A robot's fingers are hard and smooth, and would let a handle slip. Each first segment and each fingertip needs a soft gripping face.

- Seat: a flat on the palm side, 9.6 mm wide between its rounded edges.
- The surrounding cover stands 2.2 mm above the seat on the first segment and up to 2.3 mm on the tip. The gripping face must stand proud of it.
- Along the first segment, 14 mm are free between the bevels that let the finger fold.
- One part should serve both places.
- Load: up to 58 N pressed square on the face, at the thumb's tip, plus the drag of a 5 kg load shared by the fingers.
- It wears, so it must be cheap to replace.
- 1,000 a year, for dry indoor use.

A flat seat allows a flat pad, so I cut it from 2.5 mm rubber sheet with a laser. No mould is needed, and a worn pad is replaced by peeling it off and bonding on another.

The thickness follows from the covers: 2.5 mm on the seat leaves the rubber 0.3 mm proud on the first segment and at least 0.2 mm on the tip, so it touches before the hard cover does. The surrounding cover keeps the pad from being pushed sideways.

The pad is 9.6 mm wide, the whole flat, and 11 mm long, which stays inside the 14 mm between the bevels. Corners of 3 mm radius leave no sharp tip where peeling could start. The face measures about 98 mm², so 58 N press on it with 0.6 MPa. The outline is symmetric, and the pad fits either way round.

CAD program (CadQuery, mm):

```python
"""Finger pad. x = 0 is the middle of the finger's thickness: the seat lies at x = -6.5, and the pad grips toward -x. z runs along the finger."""

import cadquery as cq

KNUCKLE_R = 6.5
GRIP = 2.5
FINGER_PAD = (9.6, 11)

result = (
    cq.Workplane("YZ", origin=(-KNUCKLE_R, 0, 0))
    .rect(*FINGER_PAD)
    .extrude(-GRIP)
    .edges("|X")
    .fillet(3)
)
```
